We want the electronics of a small aircraft fitted and wired on the bench, then slid into the fuselage from the front as one unit. You're designing the tray they sit on.

It rests in the windows of two bulkheads, each 6 thick and 166 wide inside, and is bonded there. Take the front bulkhead's middle as x 0, with y to the right; the rear one is at x 223.

Screwed units, M3:
- circuit board on four posts, centred at x 169, holes 94 × 70
- battery socket, holes at x −67, y 25 and −35
- fuse, holes at x −74 and −8, y −68
- second fuse, holes at x 144 and 210, y −66

An autopilot, 82 × 50, is taped down at x 53, y 0, with smaller units beside it. All together they weigh 0.4 kg and see 2.5 g. We need 100 trays a year.

Sliding in through two windows calls for a plain flat tray without anything standing out at the sides. I make it 160 mm wide, 3 mm clear each side, with 6 mm corner radii so it doesn't catch.

It runs from x −83 to 236. The front overhang holds the battery socket and the first fuse where hands can reach them; the rear end passes through the second bulkhead and rests on it.

Birch plywood 3 mm thick insulates, takes tape and glue, and is laser-cut with every hole in place. The load is small: 10 N over the 217 mm between bulkheads gives under 2 MPa, even beside the 72 × 52 window under the circuit board. Thickness is therefore set by stiffness when plugs are pushed home. All screw holes are 3.4 mm, clear for M3.

The model, in CadQuery:

```python
"""Avionics tray, from above. x is the aircraft's: the front bulkhead's middle lies at x = 679."""

import cadquery as cq

PLY = 3
DECK_HALF = 80
DECK_X = (596, 915)
TWIN_SOCKET = (24, 50, 14)
TWIN_SOCKET_AT = (612, -5)
MAIN_FUSE = (56, 20, 20)
LIFT_FUSE_AT = (638, -68)
CRUISE_FUSE_AT = (856, -66)
BOARD_X = 848
BOARD_HOLES = (94, 70)
CLEAR = {3: 3.4, 4: 4.5, 5: 5.5}  # clearance holes
SIDES = (-1, 1)  # left, right


def cut_flat(outline, thickness):
    """A flat piece, with the XY plane in its middle."""
    return cq.Workplane("XY", origin=(0, 0, -thickness / 2)).placeSketch(outline).extrude(thickness)


def box_at(x0, x1, y0, y1, radius):
    """A rectangle for a sketch, by its edges."""
    return (
        cq.Sketch()
        .push([((x0 + x1) / 2, (y0 + y1) / 2)])
        .rect(x1 - x0, y1 - y0)
        .reset()
        .vertices()
        .fillet(radius)
        .reset()
    )


FUSE_LUGS = [(side * (MAIN_FUSE[0] / 2 + 5), 0) for side in SIDES]
TWIN_LUGS = [(0, side * (TWIN_SOCKET[1] / 2 + 5)) for side in SIDES]
MOUNT_HOLES = [
    (x0 + x, y0 + y)
    for (x0, y0), lugs in (
        (TWIN_SOCKET_AT, TWIN_LUGS),
        (LIFT_FUSE_AT, FUSE_LUGS),
        (CRUISE_FUSE_AT, FUSE_LUGS),
    )
    for x, y in lugs
]
BOARD_POSTS = [(BOARD_X + i * BOARD_HOLES[0] / 2, j * BOARD_HOLES[1] / 2) for i in SIDES for j in SIDES]

deck = cut_flat(box_at(*DECK_X, -DECK_HALF, DECK_HALF, 6), PLY)
window = cut_flat(box_at(BOARD_X - 36, BOARD_X + 36, -26, 26, 12), PLY)

result = (
    deck.cut(window)
    .faces(">Z")
    .workplane(origin=(0, 0, 0))
    .pushPoints(BOARD_POSTS + MOUNT_HOLES)
    .hole(CLEAR[3])
)
```
